Please design the body of a water pressure reducing valve for 1 inch pipe. It joins all the other parts and keeps inlet and outlet water apart. Datum: the pipe axis at mid-length, z up, inlet at −x.

- Pipe unions: male G1 1/4, 10 mm long, end faces at x = ±50, 30 mm bore.
- Above: bonnet thread M55 x 2 from z = 31. The regulating cartridge's 52.4 mm flange rests at z = 17 over a 45 x 2 O-ring. Its lower O-ring seals in a 33 mm bore between z = −4.5 and −7.5, and its 29.8 mm spigot reaches on down to z = −11.
- Below: bowl thread M55 x 2 from z = −37, with an O-ring bore of 51.7 mm up to z = −18.5. The strainer's 39.4 mm top ring presses up at z = −9, and water must reach it from all round.
- A G1/4 gauge port on each side at z = 4, faces at y = ±30, open to the outlet. Its plug seals by a 13 x 2 O-ring on a 13.2 mm neck, right behind the face.

Drinking water, 16 bar, proof 24 bar. The flow direction must show. We need 100,000 a year.

The inlet has to dive under a dividing wall and spread round the strainer, while the outlet leaves above that wall. A forging would need all of this cut from the solid, so the body is brass CC754S, gravity die cast on sand cores.

The cores enter at the four mouths. The inlet opens into a ring gallery 53.4 mm across at its widest, with about 2.8 mm of wall outside it: 2.4 N/mm² × 26.7 / 2.8 = 23 MPa at proof pressure. Between the two large bores the outside narrows to a 44 mm waist, which saves brass.

Seats, threads and end faces carry about 1.2 mm of stock and are turned, because O-rings need a machined surface. Reliefs at the inner ends of both M55 threads let the tool run out. Each gauge port has a spot face and a smooth 16.4 mm bore for an O-ring ahead of its thread. A raised arrow on the back shows the flow.

This brass does not resist dezincification. That has to change before the valve is sold for drinking water.

The part in CadQuery (millimetres):

```python
"""Body."""

import math
import cadquery as cq

G114 = (41.91, 2.309)  # ISO 228 G1 1/4
G14 = (13.16, 1.337, 55, 0.22)
G14_CORE = 5.75
M55, M55_CORE, M55_PLAY = (55, 2, 60, 0.25), 26.42, 0.15  # bonnet and bowl
BODY_R, WAIST_R, NECK_R = 30.5, 22, 18.5
TOP, BOTTOM, END, END_THREAD = 31, -37, 50, 10
STOCK = 1.2  # left on the casting's machined faces
PORT_Z, PORT_Y = 4, 30
PORT_BORE, PORT_LEAD, PORT_SEAL, PORT_DEPTH = 16.4, 17, 3, 14
WAY_R, UPPER_R, LOWER_R, THROAT_R, OUTLET_TOP = 15, 18.5, 25, 21.5, 13  # cored passages
GALLERY_TOP, GALLERY_IN, GALLERY_OUT = -6, 19.8, 26.7  # the ring passage that leads the inlet round the strainer
LEDGE, STEP_R, STEP_DEPTH = 17, 24.6, 1.5  # seats of the cartridge's flange and of the O-ring under it
WEB_TOP, WEB_BOTTOM, GLAND_FLOOR, GLAND_R, WEB_R = -2.5, -9, -7.5, 16.5, 15.1  # dividing wall
BOWL_SEAL, BOWL_BORE, RING_R = -18.5, 25.85, 19.7
TOP_RELIEF = (22.8, 19.8)
BOTTOM_RELIEF = (-26.5, -23.5)
ARROW_Z, ARROW_L, ARROW_W, ARROW_H = -28, 22, 9, 0.8  # flow arrow on the back
CAGE_TOP = 21.4
SLIP_T = 1.6
BONNET_END = CAGE_TOP + SLIP_T
PLUG_L = 11.5


def outline(points):
    """A face through (r, z) corners; a third number rounds that corner."""
    sketch = cq.Sketch().polygon([p[:2] for p in (*points, points[0])])
    for p in points:
        if len(p) == 3:
            corner = cq.selectors.NearestToPointSelector((p[0], p[1], 0))
            sketch = sketch.reset().vertices(corner).fillet(p[2])
    return sketch.reset()


def turned(points):
    """That outline revolved about z."""
    return cq.Workplane("XZ").placeSketch(outline(points)).revolve(360, (0, 0, 0), (0, 1, 0))


def placed(body, plane):
    """The body moved from the XY plane to another."""
    return cq.Workplane(obj=body.val().moved(plane.location))


def helix(size, tip, foot, z, turns):
    """Turns of a right-hand thread's ridge or groove between two radii, rising from level z at -x."""
    _, pitch, angle, width = size
    half = width / 2 + abs(foot - tip) * math.tan(math.radians(angle / 2))
    path = cq.Wire.assembleEdges(
        [cq.Wire.makeHelix(pitch, pitch, tip, cq.Vector(0, 0, k * pitch)).Edges()[0] for k in range(turns)]
    )
    section = outline([(tip, -width / 2), (foot, -half), (foot, half), (tip, width / 2)])
    return (
        cq.Workplane("XZ")
        .placeSketch(section)
        .sweep(path, isFrenet=True, transition="transformed", clean=False)
        .rotate((0, 0, 0), (0, 0, 1), 180)
        .translate((0, 0, z))
    )


CAST_TOP, CAST_BOTTOM, CAST_END = TOP + STOCK, BOTTOM - STOCK, END + STOCK
UPPER_SKIN = [(0, CAST_TOP + 1.5), (BODY_R, CAST_TOP), (BODY_R, 14.5, 6), (WAIST_R, 10, 4)]
LOWER_SKIN = [(27.6, -4, 3.5), (29.8, -17.5, 4), (BODY_R, -19, 3), (BODY_R, CAST_BOTTOM), (0, CAST_BOTTOM - 1.5)]
M55_ROOT, M55_RELIEF, M55_MOUTH = M55_CORE - M55_PLAY - 0.05, M55[0] / 2 + 0.2, 0.8
BONNET_THREAD, BOWL_THREAD = BONNET_END + 1, BOTTOM + 1.6  # levels at which their ridges start
PLUG_THREAD = 0.8 - PLUG_L
TOP_BORE = [(M55_RELIEF, TOP), (M55_CORE, TOP - M55_MOUTH), (M55_CORE, LEDGE), (STEP_R, LEDGE), (STEP_R, LEDGE - STEP_DEPTH), (GLAND_R + 1.3, LEDGE - STEP_DEPTH),
            (GLAND_R + 1.3, WEB_TOP + 0.8), (GLAND_R, WEB_TOP - 1.8), (GLAND_R, GLAND_FLOOR), (WEB_R, GLAND_FLOOR), (WEB_R, WEB_BOTTOM - 2)]
BOTTOM_BORE = [(M55_RELIEF, BOTTOM), (M55_CORE, BOTTOM + M55_MOUTH), (M55_CORE, BOTTOM_RELIEF[1]), (BOWL_BORE, BOTTOM_RELIEF[1] + 1.5), (BOWL_BORE, BOWL_SEAL),
               (RING_R + 1.5, BOWL_SEAL), (RING_R + 1.5, WEB_BOTTOM)]
PORT_HOLE = [(PORT_LEAD / 2, 0), (PORT_BORE / 2, -0.5), (PORT_BORE / 2, -PORT_SEAL), (G14_CORE, -PORT_SEAL), (G14_CORE, -PORT_DEPTH)]
END_TURNED = [(G114[0] / 2 - 1.6, END), (G114[0] / 2, END - 1.6), (G114[0] / 2, END - END_THREAD - 2)]
ENDS = [cq.Plane(origin=(0, 0, 0), xDir=(0, 0, 1), normal=(side, 0, 0)) for side in (-1, 1)]
PORTS = [cq.Plane(origin=(0, side * PORT_Y, PORT_Z), xDir=(0, 0, 1), normal=(0, side, 0)) for side in (-1, 1)]


def flow_arrow():
    tip, barb = ARROW_L / 2, ARROW_L / 2 - ARROW_W
    return (
        cq.Workplane("XZ", origin=(0, WAIST_R, ARROW_Z))
        .polyline([(-tip, -1.5), (barb, -1.5), (barb, -ARROW_W / 2), (tip, 0), (barb, ARROW_W / 2), (barb, 1.5), (-tip, 1.5)])
        .close()
        .extrude(-BODY_R)
        .intersect(cq.Workplane("XY").cylinder(2 * END, BODY_R + ARROW_H))
    )


def on_neck(edge):
    """Whether the edge is where the necks run into the body."""
    p = edge.positionAt(0.5)
    return edge.geomType() != "LINE" and abs(p.x) < END - 3 and abs(math.hypot(p.y, p.z) - NECK_R) < 0.01


def on_boss(edge, side):
    """Whether the edge is where that side's port boss runs into the body."""
    p = edge.positionAt(0.5)
    rise = side * p.y - (PORT_Y - 15)
    radius = 10.8 - 0.8 * rise / 16
    return edge.geomType() != "LINE" and 0 < rise < 15.9 and abs(math.hypot(p.x, p.z - PORT_Z) - radius) < 0.01


def body_outside():
    collar = G114[0] / 2 + STOCK
    neck = cq.Workplane("XY").cylinder(2 * END - 4, NECK_R).rotate((0, 0, 0), (0, 1, 0), 90)
    body = turned([*UPPER_SKIN, (WAIST_R, -2, 3), *LOWER_SKIN]).union(neck)
    body = body.edges().filter(on_neck).fillet(2.5)
    boss = turned([(0, -15), (10.8, -15), (10, 1), (0, 1)])
    for side, port in zip((-1, 1), PORTS):
        body = body.union(placed(boss, port))
        body = body.edges().filter(lambda e: on_boss(e, side)).fillet(2)
    end = turned([(0, END - END_THREAD - 3), (NECK_R - 1, END - END_THREAD - 3), (collar, END - END_THREAD + 1), (collar, CAST_END), (0, CAST_END + 1)])
    for plane in ENDS:
        body = body.union(placed(end, plane))
    return body.union(flow_arrow())


def body_core(prints=5):
    """The water's way: the inlet opens under the dividing wall, the outlet above it."""
    way = turned([(0, 10), (WAY_R + 0.6, 10), (WAY_R + 0.6, END - END_THREAD - 4), (WAY_R, END - END_THREAD), (WAY_R, END + prints), (0, END + prints)])
    inlet = placed(way, ENDS[0]).cut(
        turned([*UPPER_SKIN, (WAIST_R, WEB_TOP + 1.5), (GALLERY_IN, GALLERY_TOP), (GALLERY_IN, WEB_BOTTOM - STOCK), (0, WEB_BOTTOM - STOCK)])
    )
    outlet = (
        placed(way, ENDS[1])
        .cut(turned([(0, OUTLET_TOP), (STEP_R, OUTLET_TOP), (BODY_R + 2, LEDGE), (0, LEDGE)]))
        .cut(turned([(0, WEB_TOP - 0.2), (27.5, WEB_TOP - 0.2, 4), (BODY_R, -19), (0, -19)]))
    )
    core = turned([(0, TOP + prints), (M55_CORE - STOCK, TOP + prints), (M55_CORE - STOCK, LEDGE + STOCK, 1), (THROAT_R, LEDGE + STOCK), (THROAT_R, 13.5, 2),
                   (UPPER_R, 9, 3), (UPPER_R, WEB_TOP - 0.1, 1), (WEB_R - STOCK, WEB_TOP), (WEB_R - STOCK, WEB_BOTTOM - STOCK), (GALLERY_IN, WEB_BOTTOM - STOCK),
                   (GALLERY_IN, GALLERY_TOP, 1.5), (LOWER_R, GALLERY_TOP, 1.5), (GALLERY_OUT, BOWL_SEAL + 3, 1.5), (LOWER_R, BOWL_SEAL + 1.5), (LOWER_R, BOTTOM - prints), (0, BOTTOM - prints)])
    return core.union(inlet).union(outlet)


body = (
    body_outside()
    .cut(body_core())
    .cut(turned([(0, TOP + 5), (32, TOP + 5), (32, TOP - 2), (BODY_R - 0.5, TOP), *TOP_BORE, (0, TOP_BORE[-1][1])]))
    .cut(turned([(0, BOTTOM - 5), (32, BOTTOM - 5), (32, BOTTOM + 2), (BODY_R - 0.5, BOTTOM), *BOTTOM_BORE, (0, WEB_BOTTOM)]))
)
end_cut = turned([(0, END + 5), (0, END), *END_TURNED, (24, END_TURNED[-1][1]), (24, END + 5)])
for plane in ENDS:
    body = body.cut(placed(end_cut, plane))
for relief in (TOP_RELIEF, BOTTOM_RELIEF):
    body = body.cut(turned([(0, relief[0]), (M55_RELIEF, relief[0]), (M55_RELIEF, relief[1]), (0, relief[1])]))
body = body.cut(helix(M55, M55[0] / 2, M55_ROOT, BONNET_THREAD - M55[1], 5))
body = body.cut(helix(M55, M55[0] / 2, M55_ROOT, BOWL_THREAD - 2 * M55[1], 7))
for port in PORTS:  # spot face, O-ring bore with its lead-in, and G1/4 thread into the outlet chamber
    body = body.cut(placed(turned([(0, 3), (11, 3), (11, 0), *PORT_HOLE, (0, -PORT_DEPTH)]), port))
    body = body.cut(placed(helix(G14, G14[0] / 2, G14_CORE - 0.1, PLUG_THREAD - 2 * G14[1], 8), port))

result = body
```
